- Holds the dirty water that a scrubbing robot sucks up: about 45 litres below its float switch.
- Datum: x to the left, y rearward, z above the floor.
- Stands on a flat tray at z 577.5; four M6 screws from below at x ±200, y −205 and 70.
- A cover band, underside at z 975, is shimmed on its top by about 4 mm; M6 screws at x ±212, y −200 and 80.
- Room: x ±278, y −250 to 117; a refill hose bends down ahead of the tank, and leads up to 8 mm thick run down behind it.
- Rear face: 38 mm air ports at z 929, x −235 (in) and 60 (to the fan).
- Front: float switch in a 23 mm hole at x 190, z 845. Floor: 25 mm drain at x −62, y −213.
- Opened from above for rinsing, through a 400 × 290 mm opening centred at y −62. A basket 105 mm wide hangs there at x −85.
- Within the band's opening a clear cover, 386 × 276 mm, shuts the tank; its foam gasket, 11 mm wide, lies on the tank's flat top.
- Suction: 13 kPa. No screw may leak.
- 300 a year; low tooling cost.

Suction, not water, shapes this tank. On the front, 0.55 × 0.39 m, 13 kPa makes 2.8 kN, too much for a flat plastic wall. So floor and all four sides carry inward ribs: 18 mm deep on front, rear and floor, 30 mm on the short sides. The floor ribs stop 75 mm short of the front and leave a gutter to the drain.

At 300 a year a hollow body of 550 × 356 × 393 mm is cheapest rotomoulded, in HDPE with 6 mm walls and rounded edges. The process scatters in size, which the shims take up.

Pins in the mould form blind pockets for the eight M6 inserts. The wall closes round each, so no screw reaches the water. The top opening, 330 × 220 mm, is routed afterwards, with a 9 mm notch at front and rear in which the basket hangs. Ports are drilled.

CAD program (build123d, mm):

```python
"""Recovery tank."""

import functools
import math
from build123d import *

def sin(degrees):
    return math.sin(math.radians(degrees))


def cos(degrees):
    return math.cos(math.radians(degrees))


SIDES = (1, -1)  # left, right
WALL = 3  # covers
BAND_TOP = 978
DECK_OPENING_Y = -62
CUTTER_R = 5  # inside corners of routed edges


def wall_plane(origin, turn, lean):
    """A wall seen from outside: x along it, y up it, z outward. turn is 0 at the front and 90 at the left side."""
    return Plane(origin, (cos(turn), sin(turn), 0), (sin(turn) * cos(lean), -cos(turn) * cos(lean), sin(lean)))


def facet(point, normal):
    return Plane(point, z_dir=normal)


def other_side(plane):
    (x, y, z), (i, j, k) = plane.origin, plane.z_dir
    return facet((-x, y, z), (-i, j, k))


def both(*planes):
    return [*planes, *map(other_side, planes)]


def top(z):
    return facet((0, 0, z), (0, 0, 1))


def bottom(z):
    return facet((0, 0, z), (0, 0, -1))


def faceted(planes, inset=0, radius=0):
    """The convex body behind all the planes, made smaller by inset; its edges have the given radius before the inset."""
    core = max(radius, inset) if radius else inset
    with BuildPart() as body:
        Box(3000, 3000, 3000)
        for plane in planes:
            split(bisect_by=plane.offset(-core), keep=Keep.BOTTOM)
        if core > inset:
            offset(amount=core - inset, kind=Kind.ARC)
    return body.part


def hollow_in(plane, outline, depth, slopes):
    """Facets of a pocket under a wall: its mouth is the outline (anticlockwise from outside), each flank has its slope from the wall."""
    planes = [facet(plane.from_local_coords((0, 0, -depth)), -plane.z_dir), plane.offset(90)]
    for a, b, angle in zip(outline, [*outline[1:], outline[0]], slopes):
        out = (plane.x_dir * (b[1] - a[1]) - plane.y_dir * (b[0] - a[0])).normalized()
        planes.append(facet(plane.from_local_coords((*a, 0)), out * sin(angle) - plane.z_dir * cos(angle)))
    return planes


def rounded(points, radius):
    """A polygon with one radius, or one for each corner."""
    radii = radius if isinstance(radius, (list, tuple)) else [radius] * len(points)
    with BuildSketch() as outline:
        Polygon(*points, align=None)
        for point, r in zip(points, radii):
            if r:
                fillet(outline.vertices().sort_by_distance((*point, 0))[0], r)
    face = outline.face()
    return face if face.normal_at().Z > 0 else -face


def at(point, axis=(0, 0, 1), x=None):
    return (Plane(point, z_dir=axis) if x is None else Plane(point, x_dir=x, z_dir=axis)).location


def pairs(*points):
    """Each point and its twin on the other side."""
    return [(side * x, *rest) for side in SIDES for x, *rest in points]


def holes(d, places, deep=40):
    """Through holes along the z of each place."""
    with Locations(*places):
        Cylinder(d / 2, deep, mode=Mode.SUBTRACT)


UP, DOWN, LEFT, RIGHT, AHEAD, BACK = (0, 0, 1), (0, 0, -1), (1, 0, 0), (-1, 0, 0), (0, -1, 0), (0, 1, 0)
TRAY_Z = 575
TRAY_T = 2.5
SUCTION_D = 38
TANK_WALL = 6
TANK_EDGE_R = 10
TANK_FRONT = ((127, 735), (224, 433))
RECOVERY_HALF, RECOVERY_Y, RECOVERY_OPENING = 275, (-240, 116), (330, 220)
RIBS_X, RIBS_Y, RIB, SIDE_RIB = (-125, 0, 125), (-140, -50), (16, 18), (22, 30)  # half width and depth
SHIM_T = 4  # under the band; chosen from 1 to 8 on assembly, to take up the tank's scatter
RECOVERY_Z = (TRAY_Z + TRAY_T, BAND_TOP - WALL - SHIM_T)
RECOVERY_SCREWS = pairs((200, -205), (200, 70))
DECK_SCREWS = pairs((212, -200), (212, 80))
PIPE_X = -235
PORT_Z = 929
FAN_X = 60
DRAIN_AT = (-62, -213)
HOSE_D = 25


def spot(x, y, z, axis):
    return at((x, y, z), axis, LEFT)


INSERT_KNURL = 9
INSERT_LENGTH = 17
INSERT_D = INSERT_KNURL - 0.5  # the moulded pocket: the hot knurl displaces the rest
INSERT_FLANGE_D, INSERT_FLANGE_T = 13, 2  # it lies flush and spans the tray's 9 mm holes, so that the screw, at 5 N m, clamps brass and can't draw the insert out
FLOAT_HOLE = 23
RECOVERY_INSERTS = [*[spot(*p, RECOVERY_Z[0], DOWN) for p in RECOVERY_SCREWS], *[spot(*p, RECOVERY_Z[1], UP) for p in DECK_SCREWS]]
FLOATS = [spot(55, TANK_FRONT[1][0], 245, AHEAD), spot(190, RECOVERY_Y[0], 845, AHEAD)]  # the first is another tank's and isn't used here; the second tells when this one is full
AIR_PORTS = [spot(x, RECOVERY_Y[1], PORT_Z, BACK) for x in (PIPE_X, FAN_X)]
DRAIN_PORT = spot(*DRAIN_AT, RECOVERY_Z[0], DOWN)
RECOVERY_HOLES = {FLOAT_HOLE: FLOATS[1:], HOSE_D: [DRAIN_PORT], SUCTION_D: AIR_PORTS}


def insert_bosses(places, wall):
    """The wall builds up round a domed pin of the mould to a blind boss, so that no insert reaches the water."""
    r = INSERT_D / 2 + 1.07 * wall  # a little thicker than elsewhere
    with BuildPart() as boss:
        with BuildSketch(Plane.XZ):
            with BuildLine():
                root = [(r + 1, 0), (r + 1, 0.2 - wall), (r, -0.8 - wall)] if wall else [(INSERT_FLANGE_D / 2, 0), (INSERT_FLANGE_D / 2, -INSERT_FLANGE_T), (r, -INSERT_FLANGE_T)]
                Polyline((0, -INSERT_LENGTH - r), (0, 0), *root, (r, -INSERT_LENGTH))
                RadiusArc((r, -INSERT_LENGTH), (0, -INSERT_LENGTH - r), r)
            make_face()
        revolve(axis=Axis.Z)
    return [place * boss.part for place in places]


@functools.cache
def recovery_tank_body(inset):
    """Ribs carry the fan's suction; those of the floor leave a gutter to the drain."""
    front, rear = RECOVERY_Y
    faces = [(wall_plane((0, front, 0), 0, 0), RIBS_X, RIB, 0, 1200), (wall_plane((0, rear, 0), 180, 0), RIBS_X, RIB, 0, 1200), (Plane((0, 0, RECOVERY_Z[0]), RIGHT, DOWN), RIBS_X, RIB, front + 75, rear - 60),
             *[(wall_plane((side * RECOVERY_HALF, 0, 0), side * 90, 0), [side * y for y in RIBS_Y], SIDE_RIB, 0, 1200) for side in SIDES]]
    with BuildPart() as body:
        add(faceted([*both(facet((RECOVERY_HALF, 0, 0), LEFT)), facet((0, front, 0), AHEAD), facet((0, rear, 0), BACK), bottom(RECOVERY_Z[0]), top(RECOVERY_Z[1])], TANK_EDGE_R))
        for face, places, (half, deep), start, end in faces:
            for x in places:
                add(faceted(hollow_in(face, [(x - half, start), (x + half, start), (x + half, end), (x - half, end)], deep, [75] * 4), -TANK_EDGE_R, 4), mode=Mode.SUBTRACT)
        offset(amount=TANK_EDGE_R - inset, kind=Kind.ARC)
        add(insert_bosses(RECOVERY_INSERTS, inset), mode=Mode.SUBTRACT)
    return body.part


BASKET_X, BASKET_HALF, BASKET_NOTCH = -85, 52, 9


def tank_opening():
    """The basket hangs in a notch of its front and rear edge."""
    (width, length), (x0, x1) = RECOVERY_OPENING, (BASKET_X - BASKET_HALF - 3, BASKET_X + BASKET_HALF + 3)
    half = [(-width / 2, length / 2), (x0, length / 2), (x0, length / 2 + BASKET_NOTCH), (x1, length / 2 + BASKET_NOTCH), (x1, length / 2), (width / 2, length / 2)]
    radii = [20, 0, CUTTER_R + 1, CUTTER_R + 1, 0, 20]
    return rounded([*[(x, DECK_OPENING_Y - y) for x, y in half], *[(x, DECK_OPENING_Y + y) for x, y in half[::-1]]], radii + radii[::-1])


with BuildPart() as tank:
    add(recovery_tank_body(0))
    add(recovery_tank_body(TANK_WALL), mode=Mode.SUBTRACT)
    extrude(Pos(0, 0, RECOVERY_Z[1]) * tank_opening(), amount=2 * TANK_WALL, both=True, mode=Mode.SUBTRACT)
    for d, places in RECOVERY_HOLES.items():
        holes(d, places, 2 * TANK_WALL + 4)

result = tank.part
```
